This beam carries the linear rail of a cup carriage along the upright 2 mm stainless steel wall of a vending kiosk, between two belt end blocks 840 mm apart. Measured from the wall's front face and the belt's centre height, the 15 mm rail is centred 20 mm out with its underside 17 mm up, and takes fourteen M4 screws at 60 mm pitch; the 15 mm wide belt runs on edge at height zero, one run 48 mm out and the return run 16 mm out. Someone may press with 100 N on the cup holder, 163 mm ahead of the rail, in a damp place that is wiped down daily, and 200 beams are needed a year.

The return run of the belt lies where the beam must be, so the beam is hollow and the belt passes through it. The section is 40 mm deep and 34 mm high, with a 30 × 22 mm hollow. That leaves 3.5 mm above and below the 15 mm belt. The front run passes clear of the front face.

Top and rear walls are 6 mm thick because they hold threads: fourteen M4 for the rail, and five M5 for screws through the wall. The front wall holds none and is 4 mm.

The 100 N load twists the beam with 100 × 0.163 = 16 N m, which a closed section resists well. One constant section suits an extrusion in 6063-T6. Each 840 mm length is sawn, drilled and tapped. By itself 6063 stands damp and wiping without a coating, but here it lies flat against stainless steel, and where that joint stays wet the aluminium corrodes. So each beam must be anodised after tapping.

The model, in build123d:

```python
"""X beam.

The origin is the beam's middle, 20 mm out from the wall's front face and at the belt's centre height; +Y points to the wall, +Z up.
BELT_Z, BEAM_X and BEAM_SCREWS are places in the kiosk, whose x = 0 lies 8 mm to the +X side of the beam's middle.
"""

from build123d import *

X, Y, Z = Vector(1, 0, 0), Vector(0, 1, 0), Vector(0, 0, 1)
CUT = Mode.SUBTRACT
BELT_Z = 455
BEAM_X, BEAM_D, BEAM_H, BEAM_WALL, BEAM_FRONT_WALL = (-428, 412), 40, 34, 6, 4
BEAM_SCREWS = [(x, BELT_Z) for x in (-400, -200, 0, 200, 390)]
X_RAIL_PITCH = 60
X_RAIL_HOLES = 14


def row(pitch, count):
    return [(k - (count - 1) / 2) * pitch for k in range(count)]


def across(axis, level):
    """The sketch plane square to an axis; a sketch's x and y are the two other coordinates."""
    return Plane.YZ.offset(level) if axis.X else Plane.XZ.offset(-level) if axis.Y else Plane.XY.offset(level)


def facing(point, way, x=None):
    """A place whose z axis points that way."""
    return Plane(point, x_dir=x if x is not None else Y if way.X else X, z_dir=way).location


def rounds(points, way, diameter, length, mode=Mode.ADD):
    with Locations(*[facing(p, way) for p in points]):
        Cylinder(diameter / 2, length, align=(Align.CENTER, Align.CENTER, Align.MIN), mode=mode)


def holes(points, way, diameter, depth):
    rounds(points, way, diameter, depth, CUT)


def beam_section():
    """y, z about the beam's middle; the belt comes back through the hollow."""
    with BuildSketch() as section:
        Rectangle(BEAM_D, BEAM_H)
        chamfer(section.vertices().group_by(Axis.X)[0], 1.5)
        with Locations(((BEAM_FRONT_WALL - BEAM_WALL) / 2, 0)):
            Rectangle(BEAM_D - BEAM_FRONT_WALL - BEAM_WALL, BEAM_H - 2 * BEAM_WALL, mode=CUT)
    return section.sketch


middle = sum(BEAM_X) / 2
with BuildPart() as beam:
    extrude(across(X, 0) * beam_section(), (BEAM_X[1] - BEAM_X[0]) / 2, both=True)
    holes([(x, 0, BEAM_H / 2) for x in row(X_RAIL_PITCH, X_RAIL_HOLES)], -Z, 4, BEAM_WALL)
    holes([(x - middle, BEAM_D / 2, 0) for x, z in BEAM_SCREWS], -Y, 5, BEAM_WALL)

result = beam.part
```
